Background: a tracked carrier has a box hull, open at the top. This part ties its walls together and carries the raised frame on which the deck sits. Positions count from the frame's rear end and from the centreline.

- Hull: walls 216 to 220 mm out, end faces at 60 and 1,230 mm.
- Deck frame: bars 12 mm wide, 400 × 1,290 mm outside, welded on top.
- Bulkheads below at 507 and 951 mm, 4 mm thick.
- Four batteries between them, in a block 334 × 414 mm centred at 729 mm, must lift out.
- Their lid screws to 14 nuts that need 8 mm holes: at ±178 mm in five rows from 495 to 963 mm, and at ±60 mm in the end rows.
- A drive unit 368 mm long must pass behind the bay, an equipment plate 350 × 190 mm ahead of it.
- Two air passages of at least 11 cm² on the left, outside the frame, centred at 645 and 865 mm.
- The deck puts 1,200 N on the frame's sides over 390 mm.
- Needed: five a year.

One flat plate of 4 mm S235 does all of this, laser cut with every opening in one setting. Separate strips would need lining up and more sealed seams.

The outline is 440 mm wide over the hull and 400 mm wide where it runs out under the ends of the deck frame. The battery mouth is 340 × 424 mm, which leaves 3 mm beside the block and 5 mm at its ends. The rear opening is 368 × 405 mm and the front one 368 × 237 mm. Between them stand two bridges, 32 mm wide, which take the bulkheads' welds and the lid's end nuts.

The air slots measure 140 × 9 mm, or 12 cm² each, and fit the narrow ledge between frame and wall.

The deck's load acts 22 mm inside the wall: 600 N × 22 mm on the 250 mm left beside an air slot gives about 20 MPa. The plate is too long for the deburring drum, so its edges are chamfered by a cutter.

CAD program (build123d, mm):

```python
"""Top plate. The origin is the middle of its underside, 645 mm ahead of the frame's rear end; X points right, Y forward and Z up."""

from build123d import *

FOAM_GAP = 2


def grid(xs, ys):
    return [(x, y) for x in xs for y in ys]


def both(size, centre=0):
    return centre + size, centre - size


def spread(first, last, count):
    return [first + (last - first) * k / (count - 1) for k in range(count)]


HULL_L = 1290
HULL_HALF = 220
HULL_T = 4
RIM_HALF = 200
OVERHANG = 60
MOUTH_HALF, MOUTH_Y, MOUTH_R = 184, 80, 12  # end openings of the top plate
BULKHEAD_YS = (507, 951)  # they shut the battery bay off from all that sparks
LID_NUT = dict(size=5, hole=8, length=HULL_T + FOAM_GAP, head=(11, 10))
BAY_Y = sum(BULKHEAD_YS) / 2
BAY_MOUTH_W, BAY_MOUTH_L, BRIDGE_W = 340, 424, 32
LID_W = 372
LID_L = 484
LID_LAP = 16
LID_SCREWS = grid(both((LID_W - LID_LAP) / 2), spread(*both((LID_L - LID_LAP) / 2), 5)) + grid(both(60), both((LID_L - LID_LAP) / 2))
STACK_YS = (645, 865)
AIR_SLOT_X = -208.5
AIR_SLOT_L = 140
AIR_SLOT_W = 9


def holes(places, d):
    """Round holes in the open sketch."""
    with Locations(*places):
        Circle(d / 2, mode=Mode.SUBTRACT)


def shifted(places, x=0, y=0):
    return [(u + x, v + y) for u, v in places]


LID_NUTS = shifted(LID_SCREWS, 0, BAY_Y)
LID_SEATS = shifted(LID_NUTS, 0, -HULL_L / 2)

with BuildPart() as plate:
    with BuildSketch():
        Rectangle(2 * RIM_HALF, HULL_L)
        Rectangle(2 * HULL_HALF, HULL_L - 2 * OVERHANG)
        ahead, behind = both(BAY_MOUTH_L / 2 + BRIDGE_W, BAY_Y)
        for y0, y1 in ((MOUTH_Y, behind), (ahead, HULL_L - MOUTH_Y)):
            with Locations((0, (y0 + y1 - HULL_L) / 2)):
                RectangleRounded(2 * MOUTH_HALF, y1 - y0, MOUTH_R, mode=Mode.SUBTRACT)
        with Locations((0, BAY_Y - HULL_L / 2)):
            RectangleRounded(BAY_MOUTH_W, BAY_MOUTH_L, MOUTH_R, mode=Mode.SUBTRACT)
        with Locations(*[(AIR_SLOT_X, y - HULL_L / 2) for y in STACK_YS]):
            SlotOverall(AIR_SLOT_L, AIR_SLOT_W, rotation=90, mode=Mode.SUBTRACT)
        holes(LID_SEATS, LID_NUT["hole"])
    extrude(amount=HULL_T)

result = plate.part
```
